A micro servo's motor, turning at about 40,000 rpm with up to 1.24 mN m, needs a pinion on its 0.6 mm shaft to drive a hardened 48-tooth, module 0.12 wheel at 48:9. From the motor's front face, the shaft's tip is at 2.0 mm, the fixed centring nose ends at 0.6, and the wheel, 5.88 mm across the tips and 3.42 mm from the shaft, lies from 1.15 to 1.60; another wheel sweeps over the pinion at 2.8. Build 1,500 a year, for greased running.

Nine teeth of module 0.12 make a pinion just 1.41 mm across. At this volume I do not want a tool or a cutter for it, so I part it from drawn brass pinion wire, which arrives with its teeth formed, then drill and ream the bore.

It is 1.4 mm long and sits from 0.9 to 2.3 mm, clear of the nose and of the wheel above, with the driven wheel inside its length.

The bore is 0.62 mm and leaves 0.13 mm of wall at the tooth roots. A press fit could split that, so the pinion is bonded. The joint sees about 4 N at the shaft's surface, spread over 2 mm², or 2 MPa.

The bore stops after 1.1 mm, and the shaft's tip meets its floor, which sets the height without a gauge. A 0.4 mm hole through the floor lets air and spare adhesive out.

The model, in CadQuery:

```python
"""Motor pinion. z = 0 is the bore's open end, 0.9 mm from the motor's front face; +z points away from the motor."""

import math
import cadquery as cq

MOTOR_CENTRES = 3.42
MODULE, PINION_TEETH, PINION_SHIFT, PINION_D, WHEEL_D = 0.12, 9, 0.45, 1.41, 5.88
PRESSURE_ANGLE = 20
TIP_CLEARANCE = 0.04
PINION_ROUND = 0.3
BORE_BREAK = 0.05
PINION_L, PINION_BORE, PINION_BORE_L, PINION_VENT = 1.4, 0.62, 1.1, 0.4  # bonded on the motor's shaft, whose tip meets the bore's floor


def polar(radius, degrees):
    return radius * math.cos(math.radians(degrees)), radius * math.sin(math.radians(degrees))


def involute(angle):
    return math.tan(angle) - angle


def gear_outline(module, teeth, shift, tip, root, root_round, first_tooth):
    """Involute spur teeth between two radii, with round roots; the first tooth points to the angle given."""
    alpha = math.radians(PRESSURE_ANGLE)
    base = module * teeth / 2 * math.cos(alpha)
    half = lambda r: math.degrees((math.pi / 2 + 2 * shift * math.tan(alpha)) / teeth + involute(alpha) - involute(math.acos(min(1, base / r))))
    foot = root + root_round * module
    start = max(base, foot)
    flank = [start + (tip - start) * (k / 4) ** 1.5 for k in range(5)]
    pitch = 360 / teeth

    outline = cq.Workplane("XY").moveTo(*polar(foot, first_tooth - half(foot)))
    for k in range(teeth):
        middle = first_tooth + k * pitch
        rising = [polar(r, middle - half(r)) for r in flank]
        falling = [polar(r, middle + half(r)) for r in reversed(flank)]
        if foot < base:
            outline = outline.lineTo(*rising[0])
        outline = (
            outline.spline(rising[1:], includeCurrent=True)
            .threePointArc(polar(tip, middle), falling[0])
            .spline(falling[1:], includeCurrent=True)
        )
        if foot < base:
            outline = outline.lineTo(*polar(foot, middle + half(foot)))
        outline = outline.threePointArc(polar(root, middle + pitch / 2), polar(foot, middle + pitch - half(foot)))
    return outline.close()


MESH_WAY = 270


def pinion_outline():
    root = MOTOR_CENTRES - WHEEL_D / 2 - TIP_CLEARANCE
    return gear_outline(MODULE, PINION_TEETH, PINION_SHIFT, PINION_D / 2, root, PINION_ROUND, MESH_WAY)


vent = cq.Workplane("XY").circle(PINION_VENT / 2).extrude(PINION_L)
bore = cq.Workplane("XY").circle(PINION_BORE / 2).extrude(PINION_BORE_L)

result = (
    pinion_outline()
    .extrude(PINION_L)
    .cut(vent)
    .cut(bore)
    .faces("<Z")
    .edges(cq.selectors.NearestToPointSelector((0, 0, 0)))
    .chamfer(BORE_BREAK)
)
```
